- Closes the far side of a bench tool, so that nobody reaches into its moving parts from there.
- It comes off for service, to reach springs and wafer supports behind it.
- Opening between the frame members: 413 mm wide, 370 high.
- It lies on an inner frame of bars 20 mm wide, set 10 mm back from the frame's outer face. These are bare aluminium, earthed through the frame, and have M4 threads, measured from the opening's centre: at 196.5 mm either side, at heights -150, 0 and 150; and on the vertical centreline at heights -175 and 175.
- Someone may lean on it with 50 N in the middle.
- ISO class 5 clean room, wiped with isopropanol; it must not charge up.
- 20 a year.

A flat sheet is enough, because the bars support all four edges. I choose aluminium 5052 and leave it bare: it conducts, so any charge drains through its screws into the earthed bars, where a plain plastic pane would hold it.

The sheet is 3.04 mm thick. With 50 N in the middle of the 373 x 330 mm free area it gives about 0.4 mm, even if its edges are only supported. Half the thickness would give eight times as much, about 3 mm.

The outline is 412 x 369 mm, which leaves 0.5 mm all round in the opening, and the corners have a 2 mm radius. Eight holes of 4.5 mm match the threads with room for M4 screws. Laser cutting makes outline and holes in one pass without tooling. There are no bends, so the panel stays flat and lifts straight off after eight screws.

CAD program (OpenSCAD, mm):

```openscad
/* Side panel. */

$fn = 96;

CLEARANCE_DRILL = 4.5;  // for M4
LENGTH = 850;
HEIGHT = 450;
CELL = 40;
FOOT_H = 5;
BASE_Z = FOOT_H;
FLOOR_Z = BASE_Z + CELL;
TOP_Z = BASE_Z + HEIGHT;
LINTEL_Z = TOP_Z - CELL;
CABIN_X = 357;
BAY_X = [CABIN_X + CELL, LENGTH - CELL];
BAY_LENGTH = BAY_X[1] - BAY_X[0];
BAY_HEIGHT = LINTEL_Z - FLOOR_Z;
BAR_W = 20;
STILE_STEPS = [-150, 0, 150];
PANEL_T = 3.04;
PANEL_GAP = 0.5;
PANEL_R = 2;
eps = 0.01;

// Screws into the middle of the stiles and of the long bars
SIDE_PANEL_SCREWS = [
    for (side = [1, -1], step = STILE_STEPS) [side * (BAY_LENGTH - BAR_W) / 2, step],
    for (side = [-1, 1]) [0, side * (BAY_HEIGHT - BAR_W) / 2]
];


module rounded_rectangle(size, r) {
    offset(r = r)
        square([size[0] - 2 * r, size[1] - 2 * r], center = true);
}


module clearance_holes(places) {
    for (place = places)
        translate([place[0], place[1], -eps])
            cylinder(d = CLEARANCE_DRILL, h = PANEL_T + 2 * eps);
}


difference() {
    linear_extrude(height = PANEL_T)
        rounded_rectangle([BAY_LENGTH - 2 * PANEL_GAP, BAY_HEIGHT - 2 * PANEL_GAP], PANEL_R);
    clearance_holes(SIDE_PANEL_SCREWS);
}
```
